This is the middle reduction of a toy car's wheel drive: it takes 2.6:1 from one gear and passes 3:1 to the next. It runs free on a fixed 2 mm steel shaft at about 1,330 rpm, lightly greased, and delivers up to 0.015 N m.

Measure along the shaft from a plane 0.3 mm off the inner bearing wall; the outer wall stands at 10.9 mm. All teeth are module 0.5, 20°. The driver, 9.05 mm away, has a 10-tooth pinion, shifted +0.3, from 2.7 to 7 mm. Beside that pinion, from 0.4 to 2.7 mm, it carries a wheel 13.7 mm across the tips. The driven gear, 10.05 mm away, has 30 teeth, shifted −0.3, from 7.6 to 10.2 mm, and a 5.4 mm hub below them. Two go into each toy, 120,000 a year.

The ratios fix the teeth: a 26-tooth wheel and a 10-tooth pinion, moulded in one piece so that no joint carries the torque. Acetal runs on steel with little grease.

The wheel lies at 3.9 to 6.4 mm, fully on its driver's pinion and 1.2 mm clear of the driver's own wheel. The pinion runs on to 10.2 mm and covers the driven teeth. It is shifted +0.3, as ten standard teeth would be badly undercut; the wheel is shifted −0.3 to suit its mate.

At 2.5 mm pitch radius, 0.015 N m makes 6 N on 2.6 mm of tooth. With a form factor near 3, the root sees about 14 MPa.

The hub that fills the space to the inner wall is 4 mm across. The neighbouring wheel's tips pass 2.2 mm from the shaft's centre, which leaves 0.2 mm. The bore is 2.15 mm, and the gear is 10.6 mm long, with 0.3 mm free at each end.

CAD program (CadQuery, mm):

```python
"""Second gear."""

import math
import cadquery as cq


def polar(centre, radius, degrees):
    return centre[0] + radius * math.cos(math.radians(degrees)), centre[1] + radius * math.sin(math.radians(degrees))


DRAFT = 1
SHAFT_RUN = 2.15
MODULE = 0.5
PINION = 10
DRIVE_WHEEL = 26
SHIFT = 0.3
GEAR_SPAN = 10.6


def teeth(start, module, count, shift=0):
    """An involute wheel of 20 degrees with a tooth on +x, and the backlash of moulded gears."""
    pitch, pressure = module * count / 2, math.radians(20)
    base, root, tip = pitch * math.cos(pressure), pitch + module * (shift - 1.25), pitch + module * (shift + (0.9 if shift > 0 else 1))
    involute = lambda a: math.tan(a) - a
    half = lambda r: math.degrees((math.pi / 2 + 2 * shift * math.tan(pressure) - 0.1) / count + involute(pressure) - involute(math.acos(min(base / r, 1))))
    foot, step = max(base, root), 360 / count
    middle = (foot + tip) / 2
    on = lambda r, side, k: polar((0, 0), r, k * step + side * half(r))

    outline = cq.Workplane("XY", origin=(0, 0, start))
    for k in range(count):
        first = on(min(root, foot), -1, k)
        outline = outline.lineTo(*first) if k else outline.moveTo(*first)
        if foot > root:
            outline = outline.lineTo(*on(foot, -1, k))
        outline = (
            outline.threePointArc(on(middle, -1, k), on(tip, -1, k))
            .lineTo(*on(tip, 1, k))
            .threePointArc(on(middle, 1, k), on(foot, 1, k))
        )
        if foot > root:
            outline = outline.lineTo(*on(root, 1, k))
    return outline.close()


hub = cq.Workplane(obj=cq.Solid.makeCone(2 - 3.9 * math.tan(math.radians(DRAFT)), 2, 3.9))
wheel = teeth(3.9, MODULE, DRIVE_WHEEL, -SHIFT).extrude(6.4 - 3.9)
pinion = teeth(6.4, MODULE, PINION, SHIFT).extrude(GEAR_SPAN - 0.4 - 6.4)
collar = cq.Workplane("XY", origin=(0, 0, GEAR_SPAN - 0.4)).circle(3.9 / 2).extrude(0.4)
shaft = cq.Workplane("XY").circle(SHAFT_RUN / 2).extrude(GEAR_SPAN)

gear = hub.union(wheel).union(pinion).union(collar).cut(shaft)

result = gear
```
